This straight arm joins a drone's body to a joint that carries two motors, with their leads inside it. Along the arm from the body's centre, a clamp for a 40 mm round member covers 90 to 162 mm, with upright M4 bolts at 106 and 146 mm and the 3 mm tip of a key screw from below at 94 mm; the outer joint, also for 40 mm, covers 363 to 429 mm, where a shoulder stops the arm, with upright M5 bolts at 380 and 421 mm, and two 8 mm cable braids must pass these bolts. The motors pull up with 166 N together at 773 mm, or twist the arm with 26 N m if one stops; the arm works in spray, should be light, and 4,800 are needed a year.

A 40 x 36 mm tube fits both clamps and leaves room for a braid on each side of the bolts. It is sawn to 338 mm and chamfered 0.6 mm outside at both ends to enter its seats. Phenolic laminate weighs half as much as aluminium and does not corrode.

A slot, 3.2 mm wide and 4.5 mm deep, in the lower wall at the inner end stops on the key screw, with all bolt holes in line. The holes are close fits, 4.1 and 5.1 mm, because the bolts carry the twist.

At the outer M4 hole, 104 N m on a net 1,865 mm³ is 56 MPa, before the hole's stress peak. With that peak, about 2.5 times as high, it is some 140 MPa, and cotton-cloth phenolic breaks at about 80 MPa in tension, so the arm can crack there at full pull. Stiffness is weak too: at 7 GPa the free 201 mm tilts by about 3° at full pull. That will do for fitting and folding trials; for flight the same section must be bought in carbon and epoxy.

CAD program (FreeCAD, mm):

```python
"""Main arm."""

import FreeCAD as App
import Part
from FreeCAD import Vector

PIVOT_U = 440
FITTED = {3: 3.1, 4: 4.1, 5: 5.1}  # close holes for bolts in shear
TUBE_WALL = 2
TUBE_CHAMFER = 0.6
MAIN_D, MAIN_FROM, MAIN_LENGTH = 40, 91, 338
CROSS_BOLT_U = (106, 146)
ARM_KEY_U, ARM_KEY_SLOT = 94, 3.2  # a screw's tip, on which a slot in the arm's end stops with all bolt holes in line
Y_BOLT_X = (-60, -19)
MAIN_HOLES = [(u, FITTED[4]) for u in CROSS_BOLT_U] + [(PIVOT_U + x, FITTED[5]) for x in Y_BOLT_X]


def carbon_tube(start, outside, length):
    end = start + length
    outer = outside / 2
    inner = outer - TUBE_WALL
    points = [
        Vector(start, inner, 0),
        Vector(end, inner, 0),
        Vector(end, outer - TUBE_CHAMFER, 0),
        Vector(end - TUBE_CHAMFER, outer, 0),
        Vector(start + TUBE_CHAMFER, outer, 0),
        Vector(start, outer - TUBE_CHAMFER, 0),
    ]
    section = Part.Face(Part.makePolygon(points + points[:1]))
    return section.revolve(Vector(0, 0, 0), Vector(1, 0, 0), 360)


def key_slot():
    r = ARM_KEY_SLOT / 2
    tip = ARM_KEY_U + 1.5
    x0, x1, z = MAIN_FROM - 1, tip - r, -MAIN_D
    a, b = Vector(x0, -r, z), Vector(x1, -r, z)
    c, d = Vector(x1, r, z), Vector(x0, r, z)
    outline = Part.Wire([
        Part.LineSegment(a, b).toShape(),
        Part.Arc(b, Vector(tip, 0, z), c).toShape(),
        Part.LineSegment(c, d).toShape(),
        Part.LineSegment(d, a).toShape(),
    ])
    return Part.Face(outline).extrude(Vector(0, 0, MAIN_D))


arm = carbon_tube(MAIN_FROM, MAIN_D, MAIN_LENGTH)
for u, d in MAIN_HOLES:
    arm = arm.cut(Part.makeCylinder(d / 2, 2 * MAIN_D, Vector(u, 0, -MAIN_D)))
arm = arm.cut(key_slot())

result = arm
Part.show(result)
```
